A belt drive on each side of a robot's wrist runs under a cast cover, and this gasket keeps coolant and oil mist out of the joint; each robot has two, so 600 are needed a year. Measured from the wrist's bend axis, the milled cover rim is 10 mm wide and follows a nose of 65 mm radius, sides that close in by 1.8° toward the rear, and an end at x −256 with 22 mm corners. Nine M4 screws pass at (60.5, 0), (0, ±60.5), (−78, ±58.1), (−166, ±55.3) and (−232, ±53.2), and a reducer flange 107 mm across lies round the axis inside the rim.

Coolant and oil mist decide for nitrile rubber. Laser cutting from 1 mm sheet needs no die, and at 600 a year a change of outline costs nothing.

The gasket follows the cover's rim. Its outer edge is set in 1.2 mm to hide squeezed rubber: pressed from 1 to 0.8 mm, the 8.8 mm strip spreads by 1.1 mm on each side and ends 0.1 mm inside the cover's edge. Set in only 0.3 mm, a 9.7 mm strip would spread by about 1.2 mm on each side and stand 0.9 mm proud of the cover. The 1.2 mm still leaves 1.05 mm of rubber outside the holes. The inner edge lies 10 mm inside the cover's outline, which at the nose is radius 55, and so clears the reducer's flange by 1.5 mm, and by about 0.4 mm once the rubber has spread.

The nine holes are 4.5 mm, for M4 screws. They sit nearer the outer edge, so 3.25 mm of unbroken rubber remains between each hole and the belt room. The screws should press the sheet to about 0.8 mm.

CAD program (CadQuery, mm):

```python
"""Cover gasket."""

import math
import cadquery as cq

CLEARANCE = {3: 3.4, 4: 4.5, 5: 5.5, 6: 6.6, 8: 9, 10: 11, 12: 13.5}

NOSE_R, WRIST_TAPER, COVER_BACK, COVER_CORNER = 65, 1.8, -256, 22
COVER_EDGE = 4.5
GASKET = 1
COVER_RIM = 10


def half_height(x):
    return (NOSE_R + x * math.sin(math.radians(WRIST_TAPER))) / math.cos(math.radians(WRIST_TAPER))


def cover_screws(*places):
    return tuple((x, way * (half_height(x) - COVER_EDGE)) for x in places for way in (1, -1))


CHEEK_SCREWS, BODY_SCREWS = ((NOSE_R - COVER_EDGE, 0), *cover_screws(0, -78)), cover_screws(-166, -232)


def wrist_plate(inset=0):
    """The wrist seen from the side, at the covers' seats, as thick as the gasket."""
    r = NOSE_R - inset
    nose_x = -r * math.sin(math.radians(WRIST_TAPER))
    nose_y = r * math.cos(math.radians(WRIST_TAPER))
    x = COVER_BACK + inset
    y = half_height(x) - inset
    return (
        cq.Workplane("XY")
        .moveTo(nose_x, -nose_y)
        .threePointArc((r, 0), (nose_x, nose_y))
        .lineTo(x, y)
        .lineTo(x, -y)
        .close()
        .extrude(GASKET)
        .edges("|Z")
        .edges("<X")
        .fillet(COVER_CORNER - inset)
    )


gasket = (
    wrist_plate(1.2)  # pressed to 0.8, the rubber spreads by 1.1 on each side
    .cut(wrist_plate(COVER_RIM))
    .faces(">Z")
    .workplane(origin=(0, 0, 0))
    .pushPoints(CHEEK_SCREWS + BODY_SCREWS)
    .hole(CLEARANCE[4])
)

result = gasket
```
